- In a lever chuck on a turntable, a scroll ring turns round the chuck body's hub. This part keeps the ring from dropping out and centres the body on the table.
- Datum: the table's face. The table has a register 79 mm across and 3 mm deep. In it the heads of four M6 screws stand 2.5 mm above the floor, within a 70 mm circle.
- Chuck body: the hub's end lies 4 mm above the datum, 118.8 mm across with a 79 mm bore.
- Scroll ring: 119 mm bore, underside 4 mm above the datum; about 2 kg with its levers.
- Three M8 screws clamp the body to the table on a 99 mm circle, and pass through here.
- The chuck must hold together when taken off the table.
- Number wanted: 1,000 a year.

One washer-like ring can do both jobs: support the scroll and link two bores. I cut it from S235 plate and turn it.

The disc is 4 mm thick, exactly the space between table and hub, so the M8 screws clamp it solid. At 134 mm across it reaches 7.5 mm under the scroll all round.

A spigot of 78.95 mm stands on each face, with 0.05 mm of play in its 79 mm bore. The upper one is 3 mm high. The lower one is 2.5 mm, so it cannot touch the bottom of the register. The 72 mm bore leaves them a 3.5 mm wall and clears the M6 heads in the register by 1 mm all round.

Three 9 mm holes pass the clamping screws. Between them, three countersunk M4 screws hold the ring to the hub, flush with the table, so the chuck stays together off the machine.

The model, in CadQuery:

```python
"""Scroll retainer."""

import cadquery as cq

CLEAR = {3: 3.4, 4: 4.5, 5: 5.5, 6: 6.6, 8: 9}
BREAK = 0.5  # chamfer on turned edges
RUN = 0.05  # play of a pilot or a light journal
REGISTER_H, REGISTER_WALL = 3, 3.5  # centres the chuck by its bore
CHUCK_BORE = 79
CHUCK_SCREW_R = 49.5
RETAINER_D = 134
RETAINER_T = 4

register_r = (CHUCK_BORE - RUN) / 2
bore_r = CHUCK_BORE / 2 - REGISTER_WALL
rim_r = RETAINER_D / 2
bottom = BREAK - REGISTER_H
top = RETAINER_T + REGISTER_H

# The half section that the plate is revolved from, with every outer edge chamfered
plate = (
    cq.Workplane("XZ")
    .polyline(
        [
            (register_r - BREAK, bottom),
            (register_r, bottom + BREAK),
            (register_r, 0),
            (rim_r - BREAK, 0),
            (rim_r, BREAK),
            (rim_r, RETAINER_T - BREAK),
            (rim_r - BREAK, RETAINER_T),
            (register_r, RETAINER_T),
            (register_r, top - BREAK),
            (register_r - BREAK, top),
            (bore_r + BREAK, top),
            (bore_r, top - BREAK),
            (bore_r, bottom + BREAK),
            (bore_r + BREAK, bottom),
        ]
    )
    .close()
    .revolve(360, (0, 0), (0, 1))
)

# Chuck screws and countersunk retainer screws, drilled from the underside of the flange
underside = cq.Workplane(cq.Plane(origin=(0, 0, 0), xDir=(1, 0, 0), normal=(0, 0, -1)))
plate = (
    plate.copyWorkplane(underside)
    .polarArray(CHUCK_SCREW_R, 60, 360, 3)
    .hole(CLEAR[8])
    .copyWorkplane(underside)
    .polarArray(CHUCK_SCREW_R, 0, 360, 3)
    .cskHole(CLEAR[4], 2.24 * 4, 90)
)

result = plate
```
